Engraver's head body. Datum: spindle axis and the body's underside; x right, y back, z up, mm.

- Arm, on the back at y 32: M5 screws at x/z 40/26, 40/50, 92/26, 92/50; 4 mm pins at 44/36, 88/36; 12 mm cable way at 76/47. It seats from z 19 to z 56.
- Spindle slide: left of x 18.2, y ±27.5, its back corner bevelled 3 mm, with a tongue to x 36.7, y ±23.5; top z 45; moves 0.5 up, 15.5 down.
- Its 8 mm shafts at x/y 27/±14.5 end at z 54.8.
- Through the top: 17 mm pulley at 0/0, 6 mm knob at 28/0, 6 mm rod at 45/0 with a 15 mm boss rising to z 50 and a 2 mm buffer; M5 x 0.5 sensor at 13/−17, lead at 45/−18.5.
- Z bracket at y 24: M3 threads at x/z 40.5/4, 62/10.
- Motor: 45 mm, x 119, face z 52, pilot 15, M3 at y ±12.5.
- Belt at z 60; cover screws M3 at 56/0, 13/17.5.
- Cutter load: 100 N at z −59.
- 500 yearly.

The body is a box with two deep pockets, one for the Z drive and one for the motor. Sand casting in A356 forms the outside, and milling cuts both pockets and finishes the back, the underside and the top.

Between the Z pocket and the belt lies a 10 mm deck. It steadies the tops of the slide's shafts in reamed holes, and the knob, pulley and sensor pass through it. Above it a rim with a 3 mm wall stands 7 mm high round the belt. The motor hangs from a 5 mm seat in a 46 mm bore.

A step cut in the lower left leaves the slide free. The back wall is 8 mm thick behind the pocket, enough for M5 threads. A forward pull of 100 N at the cutter turns the head about the joint's upper edge: 100 × 115 / 30 = 383 N on the two lower screws. The bracket's screws are sunk into the back below the arm's seat, which they leave whole. Powder coating keeps off the seats.

CAD program (CadQuery, mm):

```python
"""Head: x and y from the spindle's axis; z from the bench, which is 137 below the body's underside."""

import math
import cadquery as cq

X_TRAVEL, Y_TRAVEL, Z_TRAVEL = 225, 80, 15
Z_OVERRUN = 0.5
VICE_X, VICE_Y = -47.5, -80  # the middle of the field
SPINDLE_X, SPINDLE_Y = VICE_X - X_TRAVEL / 2, VICE_Y + Y_TRAVEL / 2  # at home
LOCATOR, LOCATOR_SEAT = (4, 10), 6  # locating pins, and how deep they are pressed
CARRIAGE_X = -94
ARM_FRONT = -8
ARM_BOLTS, ARM_PINS = [(x, z) for x in (-26, 26) for z in (163, 187)], [(x, 173) for x in (-22, 22)]
ARM_CABLE = (10, 184)
CABLE_HOLE = 12
HEAD_R, HEAD_LEFT, MOTOR_X = 29, 5, 119
HEAD_BOTTOM, HEAD_STEP, BAND_Z, HEAD_TOP = 137, 158, 183, 201
RIB_X, RIB_FACE, RIBS_X, SLANT_X = (19, 91), 27.5, (31, 45, 59, 73), (69, 87)
HEAD_BACK = ARM_FRONT - SPINDLE_Y
HEAD_FLANGE_X, HEAD_FLANGE_Y, RIM_NOTCH_ANGLE, RIM_NOTCH = -2, 28.5, 38, (5, 4)
ARM_IN_HEAD = CARRIAGE_X - SPINDLE_X
POCKET_HALF, POCKET_END, DECK_Z, MOTOR_SEAT_Z, TUB_WALL = 24, 83, (184, 194), 189, 3
MOTOR_D = 45
MOTOR_SCREWS = (-12.5, 12.5)
Z_SHAFTS = [(27, -14.5), (27, 14.5)]
Z_SHAFT_D = 8
KNOB_X = 28
Z_SENSOR_AT = (13, -17)
Z_SENSOR_PITCH = 0.5
SENSOR_LEAD = (45, -18.5)
LIFTER_ROD_X = 45
LIFTER_BUSH = (6, 12, 19)
LIFTER_BOSS = 15
Z_BUFFER = 2
SHELF_Z = (144, 150)
LIFTER_BUSH_Z = SHELF_Z[1] + Z_BUFFER + Z_OVERRUN + Z_TRAVEL
LIFTER_TOP = LIFTER_BUSH_Z + LIFTER_BUSH[2]
BUFFER_SEAT_Z = LIFTER_TOP + Z_OVERRUN + Z_BUFFER
BRACKET_BOLTS = [(40.5, 141), (62, 147)]
BELT_COVER_SCREWS = [(56, 0), (13, 17.5)]
UP = (0, 0, 1)
DOWN = (0, 0, -1)
FRONT = (0, -1, 0)
PITCH = {2: 0.4, 2.5: 0.45, 3: 0.5, 4: 0.7, 5: 0.8, 6: 1, 8: 1.25, 10: 1.5}
CLEAR = {2: 2.4, 2.5: 2.9, 3: 3.4, 4: 4.5, 5: 5.5, 6: 6.6, 8: 9}
SINK = {3: 6.8, 4: 9, 6: 13.5}  # ISO 10642 heads
DRILL_POINT = 140


def tan(degrees):
    return math.tan(math.radians(degrees))


def at_height(points, z):
    return [(x, y, z) for x, y in points]


def upright(sketch, x, y, z0, z1, draft=0):
    """A sketch centred on x, y at z0, extruded to z1; it narrows by the draft."""
    plane = cq.Workplane("XY", origin=(x, y, z0))
    if not draft:
        return plane.placeSketch(sketch).extrude(z1 - z0)
    # a tapered extrusion's length is measured along the slant: make it longer and trim it at z1
    longer = z1 - z0 + math.copysign(1, z1 - z0)
    return plane.placeSketch(sketch).extrude(longer, taper=draft).intersect(plane.rect(400, 400).extrude(z1 - z0))


def stadium(x0, x1, r, z0, z1, draft=0):
    return upright(cq.Sketch().slot(x1 - x0, 2 * r), (x0 + x1) / 2, 0, z0, z1, draft)


def block(x0, x1, y0, y1, z0, z1, r=0, draft=0):
    """A rectangle at z0, extruded to z1; it narrows by the draft."""
    sketch = cq.Sketch().rect(x1 - x0, y1 - y0)
    if r:
        sketch = sketch.vertices().fillet(r)
    return upright(sketch, (x0 + x1) / 2, (y0 + y1) / 2, z0, z1, draft)


def spun(profile, at, way):
    """A solid of revolution: (radius, distance along way from the point at)."""
    plane = cq.Plane(origin=at, xDir=(1, 0, 0), normal=(0, -way[2], way[1]))  # its y runs along way
    return cq.Workplane(plane).polyline(profile).close().revolve(360, (0, 0, 0), (0, 1, 0))


def holes(kind, d, depth, way, at, through=False, sink=0, recess=(), fine=0):
    """A pattern of holes, as solids to cut. kind: drill, flat (flat-bottomed), tap or ream; at: their mouths; way: into the piece.
    sink: 90 degree countersink or lead-in; recess: counterbore: diameter, depth; fine: a thread's pitch, if it isn't the coarse one.
    Threads are plain at the major diameter; a blind one has three pitches of core hole under it."""
    r, point = d / 2, tan(90 - DRILL_POINT / 2)
    pitch = fine or PITCH.get(d, 0)
    mouth = [(sink / 2, 0), (r, sink / 2 - r)] if sink else [(r, 0)]
    if recess:
        mouth = [(recess[0] / 2, 0), (recess[0] / 2, recess[1]), (r, recess[1])]
    if through or kind == "flat":
        end = [(r, depth), (0, depth)]
    elif kind == "drill":
        end = [(r, depth), (0, depth + r * point)]
    else:
        core, more = (round(d - pitch, 2) / 2, 3 * pitch) if kind == "tap" else (round(d - 0.2, 1) / 2, 1)
        end = [(r, depth), (core, depth), (core, depth + more), (0, depth + more + core * point)]
    return [spun([(0, 0), *mouth, *end], mouth_at, way) for mouth_at in at]


def polar(r, degrees, x=0, y=0):
    return x + r * math.cos(math.radians(degrees)), y + r * math.sin(math.radians(degrees))


HEAD_ARM_BOLTS = [(ARM_IN_HEAD + x, HEAD_BACK, z) for x, z in ARM_BOLTS]
HEAD_HOLES = {
    "pulley": holes("drill", 19, DECK_Z[1] - BAND_Z, DOWN, [(0, 0, DECK_Z[1])], True),
    "knob": holes("drill", 7, 10, DOWN, [(KNOB_X, 0, DECK_Z[1])], True),
    "shafts": holes("ream", Z_SHAFT_D + 0.02, 10, UP, at_height(Z_SHAFTS, DECK_Z[0]), True, Z_SHAFT_D + 1.5),
    "lifter boss": holes("flat", LIFTER_BOSS + 1.5, BUFFER_SEAT_Z - DECK_Z[0], UP, [(LIFTER_ROD_X, 0, DECK_Z[0])]),
    "lifter rod": holes("ream", LIFTER_BUSH[0] + 0.02, DECK_Z[1] - BUFFER_SEAT_Z, UP, [(LIFTER_ROD_X, 0, BUFFER_SEAT_Z)], True, LIFTER_BUSH[0] + 0.8),
    "sensor": holes("tap", 5, 10, DOWN, at_height([Z_SENSOR_AT], DECK_Z[1]), True, fine=Z_SENSOR_PITCH),
    "sensor lead": holes("drill", 9.5, 10, DOWN, at_height([SENSOR_LEAD], DECK_Z[1]), True, 9.9),
    "belt cover": holes("tap", 3, DECK_Z[1] - BAND_Z, DOWN, at_height(BELT_COVER_SCREWS, DECK_Z[1]), True),
    "motor pilot": holes("ream", 15.02, DECK_Z[1] - MOTOR_SEAT_Z, DOWN, [(MOTOR_X, 0, DECK_Z[1])], True),
    "motor": holes("drill", CLEAR[3], DECK_Z[1] - MOTOR_SEAT_Z, DOWN, [(MOTOR_X, v, DECK_Z[1]) for v in MOTOR_SCREWS], True, SINK[3]),
    "arm, into the pocket": holes("tap", 5, HEAD_BACK - POCKET_HALF, FRONT, HEAD_ARM_BOLTS[:1], True),
    "arm": holes("tap", 5, 9, FRONT, HEAD_ARM_BOLTS[1:]),
    # locating pins slip into these
    "arm pins": holes("ream", LOCATOR[0] + 0.02, LOCATOR[1] - LOCATOR_SEAT + 0.5, FRONT, [(ARM_IN_HEAD + x, HEAD_BACK, z) for x, z in ARM_PINS], sink=LOCATOR[0] + 0.8),
    "bracket": holes("drill", CLEAR[3], HEAD_BACK - POCKET_HALF, FRONT, [(x, HEAD_BACK, z) for x, z in BRACKET_BOLTS], True, recess=(6, 3.2)),
    "cable": holes("flat", CABLE_HOLE, 20, FRONT, [(ARM_IN_HEAD + ARM_CABLE[0], HEAD_BACK, ARM_CABLE[1])], sink=CABLE_HOLE + 1),
}
HEAD_PAD_END, POCKET_START, POCKET_R, STEP_STOCK, STEP_R = MOTOR_X + 8, 4, 8.5, 2, 5.2
RIM_NOTCH_AT = polar(HEAD_R + 1, RIM_NOTCH_ANGLE, MOTOR_X)


def head_casting():
    """The head's outside as cast; it narrows downward from the top. Its back and the step for the spindle slide are milled."""
    under_band = (
        cq.Workplane("XZ")
        .polyline([(-40, BAND_Z - STEP_STOCK), (RIB_X[0] - 1, BAND_Z - STEP_STOCK), (RIB_X[0] - 0.5, BAND_Z), (SLANT_X[0], BAND_Z), (SLANT_X[1], HEAD_STEP),
                   (SLANT_X[1], HEAD_BOTTOM), (-40, HEAD_BOTTOM)])
        .close()
        .extrude(40, both=True)
    )
    band = stadium(HEAD_LEFT, MOTOR_X, HEAD_R, HEAD_TOP, HEAD_STEP, 1).cut(under_band)
    ribbed = block(RIB_X[0] - STEP_STOCK - 1, RIB_X[1], -RIB_FACE - 0.5, RIB_FACE, BAND_Z + 2, HEAD_BOTTOM, 2, 1)
    for x in RIBS_X:
        ribbed = ribbed.cut(block(x - 2.6, x + 2.6, -RIB_FACE - 4, -RIB_FACE + 1.5, HEAD_BOTTOM, BAND_Z + 2, draft=1))
    return (
        band.union(ribbed)
        .union(block(RIB_X[0] + 0.5, RIB_X[1] - 0.5, 10, HEAD_BACK + 2.2, HEAD_STEP + 1, HEAD_BOTTOM, 1.5, 1))
        .union(block(RIB_X[0], HEAD_PAD_END, 10, HEAD_BACK + 3, HEAD_TOP, HEAD_STEP, 1.5, 1))
        .union(block(HEAD_FLANGE_X - 0.6, RIB_X[0] + 6, HEAD_FLANGE_Y - 3.5, HEAD_BACK + 3, HEAD_TOP, HEAD_BOTTOM, 2, 1))  # shuts the arm's end behind the spindle slide
    )


part = (
    head_casting()
    .cut(block(-2 * HEAD_R, RIB_X[0], -2 * HEAD_R, HEAD_FLANGE_Y, HEAD_BOTTOM, BAND_Z, STEP_R))
    .cut(cq.Workplane("XY", origin=(*RIM_NOTCH_AT, HEAD_TOP - RIM_NOTCH[1])).circle(RIM_NOTCH[0] / 2).extrude(RIM_NOTCH[1]))
    .cut(block(-HEAD_R, MOTOR_X + HEAD_R, HEAD_BACK, HEAD_BACK + 5, HEAD_BOTTOM, HEAD_TOP))
    .cut(stadium(HEAD_LEFT, MOTOR_X, HEAD_R - TUB_WALL, DECK_Z[1], HEAD_TOP))
    .cut(block(POCKET_START, POCKET_END, -POCKET_HALF, POCKET_HALF, HEAD_BOTTOM, DECK_Z[0], POCKET_R))
    .cut(cq.Workplane("XY", origin=(MOTOR_X, 0, HEAD_STEP)).circle((MOTOR_D + 1) / 2).extrude(MOTOR_SEAT_Z - HEAD_STEP))
)
for pattern in HEAD_HOLES.values():
    for hole in pattern:
        part = part.cut(hole)

result = part
```
